This seal keeps rain out of a drone's body along one stretch of the level seam between its upper and lower shells, whose rims are 1.5 mm wide and stand 2 mm apart when closed. Measured from the body's centre with x aft and y sideways, the stretch starts beside one arm at (-35, 277) mm, follows that arm's flare onto the body, passes (-76, 229), (-118, 207) and (-162, 186), and ends beside the next arm at (-222, 168). A backing channel behind the middle of the stretch will be shaped to suit the seal, the shells are opened for service, and the yearly need is 120, half of them turned over for the opposite flank.

A 2 mm gap between formed plastic rims will vary, so the seal needs generous squeeze at little force. I use soft foam 4 mm thick, which the rims press to half its height.

The strip is 4 mm wide. The outer 1.5 mm lies between the rims. The other 2.5 mm stays thick behind them, which keeps the strip from being pushed out and gives the backing channel something to hold.

The seam lies in one plane, so I laser-cut the strip to its curve from flat sheet. A straight strip bent round the tight turns at the arm flares would pucker on the inside. The cut piece lies in place unstretched, and turned over it fits the other flank.

The part in OpenSCAD (millimetres):

```openscad
// Fore gasket.

$fn = 96;

WAIST = 393;
ROOT_RADIUS = 285;
HEADINGS = [90, 150];  // the arms at the strip's two ends
SEAM = 2;
CROWN = [70, 0, 488];
// each station: waist x, y, then shoulder edge x, y, z
HULL = [[-274, 0, -262, 0, 449],
        [-269, 55, -257, 52, 448],
        [-254, 102, -245, 98, 447],
        [-233, 138, -225, 132, 447],
        [-203, 166, -197, 158, 448],
        [-162, 186, -158, 177, 450],
        [-118, 207, -114, 197, 452],
        [-76, 229, -72, 219, 453],
        [-38, 253, -36, 244, 453],
        [0, 264, 0, 256, 454],
        [38, 255, 36, 246, 454],
        [78, 243, 76, 233, 454],
        [120, 242, 118, 231, 453],
        [158, 250, 156, 239, 451],
        [190, 245, 186, 236, 450],
        [205, 219, 201, 213, 451],
        [223, 194, 222, 190, 454],
        [258, 190, 257, 186, 455],
        [300, 176, 296, 171, 452],
        [330, 110, 324, 106, 456],
        [336, 0, 330, 0, 464]];
CONTOURS = [0, 0.03, 0.06, 0.1, 0.15, 0.22, 0.3, 0.4];  // up the ribs from the waist
SHOULDER = [[-1, 33.8], [-16, 35.5], [-28, 40], [-42, 45], [-58, 46], [-76, 38]];  // along the arm, radius
GASKET_T = 4;
GASKET_W = 4;
COLLAR_D = 68;
COLLAR_IN = -8;

steps = $fn / 6;  // facets per spline span

function polar(radius, angle) = radius * [cos(angle), sin(angle)];

// Smooth cubic spline through points p at parameters u.
function chords(p) =
    [for (i = 0, s = 0; i < len(p); s = s + (i + 1 < len(p) ? norm(p[i + 1] - p[i]) : 0), i = i + 1) s];

function divided(p, u, i, j) =
    i == j ? p[i] : (divided(p, u, i + 1, j) - divided(p, u, i, j - 1)) / (u[j] - u[i]);

function end_slope(p, u) =
    divided(p, u, 0, 1)
    + (u[0] - u[1]) * divided(p, u, 0, 2)
    + (u[0] - u[1]) * (u[0] - u[2]) * divided(p, u, 0, 3);

function slopes(p, u, m, rounds = 40) =
    rounds == 0 ? m :
    slopes(p, u, [for (i = [0:len(p) - 1])
        i == 0 || i == len(p) - 1 ? m[i] :
        let (a = u[i] - u[i - 1], b = u[i + 1] - u[i])
        (3 * (b / a * (p[i] - p[i - 1]) + a / b * (p[i + 1] - p[i])) - b * m[i - 1] - a * m[i + 1])
        / (2 * (a + b))], rounds - 1);

function spline(p, u) =
    let (n = len(p) - 1,
         first = end_slope(p, u),
         last = end_slope([for (i = [0:3]) p[n - i]], [for (i = [0:3]) u[n - i]]),
         m = slopes(p, u, [for (i = [0:n]) i == 0 ? first : i == n ? last : 0 * first]))
    [for (i = [0:n - 1], k = [0:steps - 1])
        let (s = k / steps, r = 1 - s, h = u[i + 1] - u[i])
        p[i] * (1 + 2 * s) * r * r + p[i + 1] * s * s * (3 - 2 * s)
        + h * (m[i] * s * r * r - m[i + 1] * s * s * r),
     p[n]];

// The fuselage's profile at one station, from the waist to the crown, as weighted Bezier poles.
function weighted(p, w) = [p[0] * w, p[1] * w, p[2] * w, w];
function unweighted(h) = [h[0], h[1], h[2]] / h[3];

function rib(row, flank) =
    let (waist = [row[0], flank * row[1], WAIST],
         edge = [row[2], flank * row[3], row[4]],
         rise = [waist[0] + (edge[0] - waist[0]) / 5, waist[1] + (edge[1] - waist[1]) / 5, WAIST + 22],
         out = [edge[0] - CROWN[0], edge[1], 0])
    [weighted(waist, 1), weighted(rise, 1), weighted(edge, 7),
     weighted(out * 0.62 + CROWN, 1.5), weighted(out * 0.06 + CROWN, 1)];

// The last two poles of the Bezier's subdivision at t: the tangent there.
function tangent(poles, t) =
    len(poles) == 2 ? poles :
    tangent([for (i = [0:len(poles) - 2]) poles[i] * (1 - t) + poles[i + 1] * t], t);

ribs = [for (i = [len(HULL) - 1:-1:0]) rib(HULL[i], 1),
        for (i = [1:len(HULL) - 2]) rib(HULL[i], -1)];

// A contour round the ribs, moved inward by wall.
function contour(t, wall) =
    let (n = len(ribs),
         ends = [for (r = ribs) tangent(r, t)],
         spots = [for (e = ends) unweighted(e[0] * (1 - t) + e[1] * t)])
    [for (i = [0:n - 1])
        let (along = spots[(i + 1) % n] - spots[(i + n - 1) % n],
             ahead = unweighted(ends[i][1]) - unweighted(ends[i][0]),
             c = cross(along, ahead),
             inward = -c / norm(c))
        spots[i] + wall * (t == 0 ? [inward[0], inward[1], -1] : inward)];

// The fuselage's plan at the seam; with wall, the room inside.
module fuselage(wall) {
    z = WAIST + SEAM / 2;
    contours = [for (t = CONTOURS) contour(t, wall)];
    points = [for (i = [0:len(ribs) - 1])
        let (up = [for (c = contours) c[i]],
             curve = spline(up, chords(up)))
        [lookup(z, [for (q = curve) [q[2], q[0]]]),
         lookup(z, [for (q = curve) [q[2], q[1]]])]];
    polygon(spline(concat(points, [points[0]]), [for (i = [0:len(points)]) i]));
}

// The flare from an arm's collar into the fuselage, cut at the seam.
module shoulder(wall) {
    points = [for (p = SHOULDER) [p[0] - wall / 5, p[1] - wall]];
    side = [for (p = spline(points, chords(points))) [p[0], sqrt(pow(p[1], 2) - pow(SEAM / 2, 2))]];
    polygon(concat(side, [for (i = [len(side) - 1:-1:0]) [side[i][0], -side[i][1]]]));
}

module at_roots() {
    for (heading = HEADINGS)
        rotate(heading) translate([ROOT_RADIUS, 0]) children();
}

// The plan of hull and shoulders at the seam.
module waist_outline(wall) {
    fuselage(wall);
    at_roots() shoulder(wall);
}

// Sponge strip between the shells' rims, from collar to collar.
module seam_strip() {
    linear_extrude(GASKET_T)
        intersection() {
            difference() {
                waist_outline(0);
                waist_outline(GASKET_W);
                at_roots() square([1 - 2 * COLLAR_IN, COLLAR_D + 6], center = true);
            }
            // the sector between the two arms
            polygon([[0, 0], polar(2 * ROOT_RADIUS, HEADINGS[0]), polar(2 * ROOT_RADIUS, HEADINGS[1])]);
        }
}

seam_strip();
```
